- Takes three 12 kV phases, 630 A each, through the wall of an SF6 tank to plug-on cable connectors. 840 a year.
- Datum: the wall's outer face, in mm. The wall is 3 thick, with three 58 holes, 100 apart.
- Outside: three outer cones C, EN 50181, 46 to 56 across over 90, collar 70, tips 128 ahead.
- Copper stems, 25 across with a 22 waist, run from 129.5 ahead to 81 behind. Live bars join them there.
- Round each stem a brass ring, 54 outside, 44 inside, 16 to 22 ahead, feeds a voltage indicator. Its lug points up.
- A clamp plate with 71 holes presses from 12 ahead. From each hole a slot, 15 wide, runs up to 48.5 above the hole's centre. Rails leave 99 of height.
- One gasket loop, 280 x 80 outside, 5 wide, 4 thick, should be squeezed by a quarter.
- 42 kV for one minute, 75 kV impulse; at least 40 of gas to earth; gas up to 0.65 bar.

Stems and rings must sit in solid insulation without a leak or an air gap. So epoxy is gelled under pressure round them, and the stem's waist keys it in the resin.

- **One flange for three cones.** It is 292 x 92 mm and needs one gasket, where single bushings would need three.
- **Gasket groove, 8 x 3 mm.** The flange seats on the wall, so the 4 mm rubber is squeezed by exactly 1 mm. The groove's 24 mm² leaves its 20 mm² room to spread.
- **Voltage ring.** Between stem and ring lie 9.5 mm of resin: 75 / 9.5 = 7.9 kV/mm on average at the impulse. A 14 mm rib on the collar backs the ring's lug, and leaves its front bare for the indicator's wire.
- **Gas side.** The resin runs on 74 mm beyond the wall and tapers to 40 mm. The live bar is then 78 mm from the wall, well over the 40 mm needed.
- **Parting.** The mould opens at the flange, and both sides narrow away from it. So no seam runs along a cone, where the connector has to seal.

The part in build123d (millimetres):

```python
"""Bushing. The wall's outer face is at y = 415, and the gas lies behind it, toward +y. z is up; the middle cone's axis is at x = z = 0."""

from functools import cache
from math import atan2, degrees, dist, radians, tan
from build123d import *

def heading(start, end):
    return degrees(atan2(end[1] - start[1], end[0] - start[0]))


PITCH = {5: 0.8, 6: 1, 8: 1.25, 10: 1.5, 12: 1.75, 16: 2, 20: 1.5}
TAP_R = 41
TANK_STEP_Y = 415
RAIL_T = 12
BUSHING_PITCH = 100
CONES = [(k * BUSHING_PITCH, 0) for k in (1, -1, 0)]  # phases A, B, C
CONE_TIP, CONE_LENGTH = 287, 90  # outer cone C, EN 50181
CLAMP_T = 8
BUSHING_FLANGE = 92
GASKET_D = 80
GASKET_GROOVE = (8, 3)
CLAMP_Y = TANK_STEP_Y - RAIL_T - CLAMP_T
TAP_Y, TAP_RING, TAP_T, TAP_LUG, TAP_RIB, TAP_HOLE = CLAMP_Y - 2, (54, 44), 6, 8, 14, 2
PHASE_PITCH = 140
BLADE_Y = [360 + k * PHASE_PITCH for k in range(3)]
CONTACT_T = 8
STEM_TIP, STEM_END, STEM_WAIST = CONE_TIP - 1.5, BLADE_Y[1] - CONTACT_T / 2, (340, 360)
STEM_THREADS = [(16, STEM_TIP, STEM_TIP + 30), (10, STEM_END, STEM_END - 20)]  # size, mouth, end
WAYS = {"X": (1, 0, 0), "Y": (0, 1, 0), "Z": (0, 0, 1)}
CUT = Mode.SUBTRACT


def across(axis, at):
    """The sketch plane square to an axis. Its coordinates are y, z for X; x, z for Y; x, y for Z."""
    return {"X": Plane.YZ.offset(at), "Y": Plane.XZ.offset(-at), "Z": Plane.XY.offset(at)}[axis]


def outline(corners):
    """A sketch through corners (a, b) or (a, b, radius)."""
    with BuildSketch() as sketch:
        with BuildLine():
            Polyline(*[c[:2] for c in corners], close=True)
        make_face()
        for radius in sorted({c[2] for c in corners if len(c) > 2}):
            spots = [c[:2] for c in corners if c[2:] == (radius,)]
            fillet([v for v in sketch.vertices() if any(dist((v.X, v.Y), s) < 1e-4 for s in spots)], radius)
    return sketch.sketch


def track(points, width):
    """A sketch of even width and round ends along the points."""
    with BuildSketch() as sketch:
        for a, b in zip(points, points[1:]):
            with Locations(((a[0] + b[0]) / 2, (a[1] + b[1]) / 2)):
                SlotCenterToCenter(dist(a, b), width, rotation=heading(a, b))
    return sketch.sketch


def circles(places, d):
    with BuildSketch() as sketch:
        with Locations(*places):
            Circle(d / 2)
    return sketch.sketch


def pull(sketch, axis, start, end, mode=Mode.ADD):
    """Extrudes a sketch along an axis."""
    extrude(across(axis, start) * sketch, amount=end - start, dir=WAYS[axis], mode=mode)


def boss(axis, d, start, end, at=(0, 0)):
    pull(circles([at], d), axis, start, end)


def drill(axis, d, start, end, places=((0, 0),)):
    pull(circles(places, d), axis, start, end, CUT)


def turned(axis, profile, mode=Mode.ADD):
    """Revolves a profile of (radius, place along the axis) about Y or Z."""
    plane, about = {"Y": (Plane.XY, Axis.Y), "Z": (Plane.XZ, Axis.Z)}[axis]
    revolve(plane * outline(profile), about, mode=mode)


def tapped_hole(axis, d, mouth, end):
    """A blind thread on the axis, drilled three pitches deeper."""
    pitch, way = PITCH[d], 1 if end > mouth else -1
    core, floor = round(d - pitch, 1) / 2, end + way * 3 * pitch
    turned(axis, [(0, mouth), (d / 2, mouth), (d / 2, end), (core, end), (core, floor), (0, floor + way * core / tan(radians(59)))], CUT)


@cache
def make_bushing():
    """The three cones of a bay on one flange, which seats on the tank's wall and so limits the squeeze of its gasket."""
    foot, flange = CONE_TIP + CONE_LENGTH, TANK_STEP_Y - RAIL_T
    with BuildPart() as cone:
        turned("Y", [(0, CONE_TIP), (23, CONE_TIP, 1), (28, foot), (35, foot), (35, flange), (28.5, flange), (28.5, TANK_STEP_Y),
                     (28, flange + 30), (20, STEM_END - 6), (18, STEM_END - 4), (0, STEM_END - 4)])  # outer cone C, EN 50181
        pull(track([(0, 30), (0, TAP_R)], TAP_RIB), "Y", TAP_Y, flange)
    with BuildPart() as part:
        pull(track(CONES[:2], BUSHING_FLANGE), "Y", flange, TANK_STEP_Y)
        pull(gasket_loop(GASKET_GROOVE[0]), "Y", TANK_STEP_Y - GASKET_GROOVE[1], TANK_STEP_Y, CUT)
        for u, _ in CONES:
            add(Pos(u, 0, 0) * cone.part)
            for insert in (make_bushing_stem(False), make_coupling_ring(False)):
                add(Pos(u, 0, 0) * insert, mode=CUT)
    return part.part


@cache
def make_coupling_ring(drilled=True):
    """The capacitive tap, 8 pF to the stem. It is cast in; the lead of the voltage indicator is soldered into its lug."""
    with BuildPart() as part:
        boss("Y", TAP_RING[0], TAP_Y, TAP_Y + TAP_T)
        pull(track([(0, 0), (0, TAP_R)], TAP_LUG), "Y", TAP_Y, TAP_Y + TAP_T)
        drill("Y", TAP_RING[1], TAP_Y, TAP_Y + TAP_T)
        if drilled:
            drill("Y", TAP_HOLE, TAP_Y, TAP_Y + TAP_T, [(0, TAP_R)])
    return part.part


@cache
def make_bushing_stem(tapped=True):
    """The waist, and a knurl ahead of it that isn't drawn, key the stem in the resin."""
    start, end = STEM_WAIST
    with BuildPart() as part:
        turned("Y", [(0, STEM_TIP), (12.5, STEM_TIP), (12.5, start), (11, start + 3), (11, end - 3), (12.5, end), (12.5, STEM_END), (0, STEM_END)])
        for hole in STEM_THREADS * tapped:
            tapped_hole("Y", *hole)
    return part.part


def gasket_loop(width):
    with BuildSketch() as loop:
        add(track(CONES[:2], GASKET_D))
        add(track(CONES[:2], GASKET_D - 2 * width), mode=CUT)
    return loop.sketch


result = make_bushing()
```
